Two of a carriage's four guide rollers must shift sideways by up to 0.5 mm either way, to take up play on the rods. Design the piece that holds such a roller's screw and allows this; 240 a year.

It sits in an aluminium wall 12.5 thick, in a 9 mm bore with a sink 15.4 across and 3 deep from above. From below, an M5 x 20 screw passes the roller and a spacer 13 across, which bears on the wall's underside. The screw's tip ends 10 above that underside. Adjustment is made from above with the screw slightly loose, and tightening must lock it. The roller can pull down with up to 237 N. Nothing should stand above the wall.

Turning a thread that sits off centre shifts the roller, so this is a round bush with its M5 thread 0.5 mm off the axis.

The body is 8.96 across, to turn in the bore without much play. A flange of 15 x 3 fills the sink, lies flush, and takes the 237 N. Overall length is 12, which is 0.5 short of the wall. So the screw clamps the wall between flange and spacer, and friction locks the angle. A bush longer than the wall would meet the spacer and grip nothing. About 9.5 mm of thread engages.

Two 2 mm holes, 10.4 apart and 1.2 deep, take a pin spanner from above and keep a 1.8 floor. The wall beside the thread is 1.5 at its thinnest, so it is stainless 303, turned from bar. Thread and pin holes are made in a jig.

The model, in CadQuery:

```python
"""Eccentric bush. z = 0 is the flange's top, flush with the wall's top; the wall's underside lies at z = -12.5."""

import cadquery as cq

ECC_D, ECC_L, ECC_FLANGE_D, ECC_FLANGE_T, ECC_THROW, ECC_PINS = 9, 12, 15, 3, 0.5, 5.2
ECC_PLAY = 0.04

r = (ECC_D - ECC_PLAY) / 2
result = (
    cq.Workplane("XZ")
    .polyline([
        (0, -ECC_L),
        (r - 0.4, -ECC_L),
        (r, 0.4 - ECC_L),
        (r, -ECC_FLANGE_T),
        (ECC_FLANGE_D / 2, -ECC_FLANGE_T),
        (ECC_FLANGE_D / 2, 0),
        (0, 0),
    ])
    .close()
    .revolve(360, (0, 0, 0), (0, 1, 0))
    .faces(">Z")
    .workplane(origin=(0, 0, 0))
    .pushPoints([(ECC_THROW, 0)])
    .hole(5)
    .pushPoints([(0, -ECC_PINS), (0, ECC_PINS)])
    .hole(2, 1.2)
)
```
